A robot's tool flange, a 10 mm tool plate and a collision sensor are stacked face to face, and this part puts all three on one axis. Flange and sensor each have a 63 mm recess, 6 mm deep, and the plate between them has a 63 mm hole right through; screws clamp the stack, but if they slip in a knock the part must take 1 kN sideways. It works in a dusty cutting cell, and the yearly number is twelve.

One ring through the plate serves both recesses, so the plate needs no spigot and can stay a flat part. I turn it from C45 in two settings.

The outside is 62.96 mm: 0.04 mm of play lets the parts go together by hand, and still holds them centred. From floor to floor the stack is 6 + 10 + 6 = 22 mm. The ring is 21 mm long, so 0.5 mm stays free at each end and the flat faces always meet first.

In a knock, 1 kN on 63 × 5.5 mm presses with about 3 MPa, which is nothing for this steel. A 36 mm bore takes some 170 g off the end of the arm and leaves a 13.5 mm wall. The edges are chamfered by 0.5 mm to lead into the recesses. The ring is bonded in the plate, so it can't drop out when the tool is changed.

The model, in CadQuery:

```python
"""Centring ring. The tool plate's spigot, which enters the ISO 9409-1 pilots of the flange and of the collision sensor."""

import cadquery as cq

FLANGE_PILOT = (63, 6)
TOOL_PLATE_T = 10
WAVE_32_BORE = 36
PLAY = 0.04

start = 0.5 - FLANGE_PILOT[1]
end = TOOL_PLATE_T + FLANGE_PILOT[1] - 0.5
edge = 0.5

result = (
    cq.Workplane("XY", origin=(0, 0, start))
    .circle((FLANGE_PILOT[0] - PLAY) / 2)
    .circle(WAVE_32_BORE / 2)
    .extrude(end - start)
    .edges("%CIRCLE")
    .chamfer(edge)
)
```
